- The fixed thumb of a toy hand, against which the fingers press a ball or a block.
- Datum: centre of the seat's floor, z outwards from the palm, y towards the fingers.
- Seat in the palm: an oval recess 1.6 deep, 15.8 (x) by 20.2 (y) at the floor and 17.8 by 22.2 at the mouth.
- The palm's wall under the seat is 2 mm thick. Its holes for 2.3 x 8 screws from inside are at (-1.5, 6.2) and (-3.5, -5).
- The middle fingertip arrives from the +y side, about 34 mm above the floor and 2 mm towards -x.
- The index fingertip closes beside the thumb; its near corner stops at about (7, 7, 26).
- Nothing else limits the room up to 45 mm above the floor.
- The safety test pulls 70 N at the tip in any direction.
- Children's damp hands; 200,000 a year.

The pull across the tip sets the foot. At 40 mm height it makes 2,800 Nmm. The recess's wall is too steep to bear much of this, so the thumb tips over the -x edge of the floor. The screws have levers of 6.4 and 4.4 mm there, so the worse one carries 2,800 x 6.4/(6.4² + 4.4²) = 297 N. It reaches 6 mm into the thumb, of which 1.8 mm is its point. The other 4.2 mm of thread bear that at 297/(π x 2.3 x 4.2) = 9.8 MPa, under half of ABS's shear strength of some 24 MPa.

An oval cone fills the recess, so the screws needn't stop the thumb from turning. Above it the thumb first leans to +x, then bends back at 19.5 mm to lean 19° towards -x. This brings the rounded tip, 6.4 mm in radius, to where the middle finger lands.

It is an ABS moulding, split along the bend. The bend is gentle enough for one straight, tapered core to hollow it from the foot, leaving two 4.6 mm posts with 1.8 mm pilots. Some sections stay near 5 mm and may sink slightly. A raised nail and two creases make it read as a thumb.

The part in FreeCAD (millimetres):

```python
"""Thumb."""

import math

import FreeCAD as App
import Part
from FreeCAD import Vector

SCREW_L = 8
PILOT_D = 1.8
POST_D = 4.6
SEAT_FLOOR, SEAT_MOUTH, SEAT_DEPTH = (7.9, 10.1), (8.9, 11.1), 1.6
THUMB_JOINT = App.Placement(Vector(3.2, 0, 19.5), App.Rotation(Vector(0, 1, 0), -19))
THUMB_JOINT_R, THUMB_TIP_L, THUMB_TIP_R = 7.8, 15, 6.4
THUMB_CORE = [(0, 0, 6.8, 8.4), (1.6, 17.5, 4.9, 5.4), (0, 33, 3.2, 4), (-1.1, 37.5, 2, 2.2)]  # x, height and oval
THUMB_CREASES = (3, 8)  # from the joint
THUMB_SCREWS = [(-1.5, 6.2), (-3.5, -5)]


def ellipse(x, height, x_radius, y_radius):
    """A level oval, longer along y."""
    center = Vector(x, 0, height)
    curve = Part.Ellipse(center + Vector(0, y_radius, 0), center - Vector(x_radius, 0, 0), center)
    return Part.Wire([curve.toShape()])


def pilot():
    """The tapered hole in which a screw cuts its thread."""
    return Part.makeCone(PILOT_D / 2 + 0.04, PILOT_D / 2 - 0.04, SCREW_L - 0.5)


def thumb_foot():
    """The oval cone that keys the thumb in its seat."""
    return Part.makeLoft([ellipse(0, 0, *SEAT_FLOOR), ellipse(0, SEAT_DEPTH, *SEAT_MOUTH)], True)


def thumb_tip(grow):
    joint_r, tip_r = THUMB_JOINT_R + grow, THUMB_TIP_R + grow
    slope = math.asin((joint_r - tip_r) / THUMB_TIP_L)
    across, up = math.cos(slope), math.sin(slope)
    diagonal = math.sqrt(0.5)
    bottom = Vector(0, 0, -joint_r)
    joint_side = Vector(joint_r * across, 0, joint_r * up)
    tip_side = Vector(tip_r * across, 0, THUMB_TIP_L + tip_r * up)
    top = Vector(0, 0, THUMB_TIP_L + tip_r)
    profile = Part.Wire([
        Part.Arc(bottom, Vector(joint_r * diagonal, 0, -joint_r * diagonal), joint_side).toShape(),
        Part.LineSegment(joint_side, tip_side).toShape(),
        Part.Arc(tip_side, Vector(tip_r * diagonal, 0, THUMB_TIP_L + tip_r * diagonal), top).toShape(),
        Part.LineSegment(top, bottom).toShape(),
    ])
    return Part.Face(profile).revolve(Vector(0, 0, 0), Vector(0, 0, 1), 360)


def thumb_room():
    """The thumb's hollow and pilot holes."""
    room = Part.makeLoft([ellipse(*section) for section in THUMB_CORE], True, True)
    screws = [Vector(x, y, 0) for x, y in THUMB_SCREWS]
    post = Part.makeCone(POST_D / 2, POST_D / 2 + 0.3, THUMB_CORE[-1][1] + 1)
    return room.cut([post.translated(p) for p in screws]).fuse([pilot().translated(p) for p in screws])


joint_circle = Part.Wire([Part.Circle(THUMB_JOINT.Base, Vector(0, 0, 1), THUMB_JOINT_R - 0.2).toShape()])
tip = thumb_tip(0)
tip.Placement = THUMB_JOINT
thumb = Part.makeLoft([ellipse(0, SEAT_DEPTH, *SEAT_MOUTH), joint_circle], True)
thumb = thumb.fuse(thumb_foot()).fuse(tip)

nail = Part.makeBox(2 * THUMB_JOINT_R, 8, 11, Vector(0, -4, THUMB_TIP_L - 2 - 11 / 2))
nail = nail.makeFillet(2.5, [e for e in nail.Edges if abs(e.tangentAt(e.FirstParameter).x) > 0.99])
nail = nail.common(thumb_tip(0.3))
nail.Placement = THUMB_JOINT
thumb = thumb.fuse(nail)

for height in THUMB_CREASES:
    crease = Part.makeTorus(
        THUMB_JOINT_R + (THUMB_TIP_R - THUMB_JOINT_R) * height / THUMB_TIP_L + 0.5,
        0.8,
        Vector(0, 0, height),
        Vector(0, 0, 1),
    )
    crease.Placement = THUMB_JOINT
    thumb = thumb.cut(crease)

result = thumb.cut(thumb_room())
Part.show(result)
```
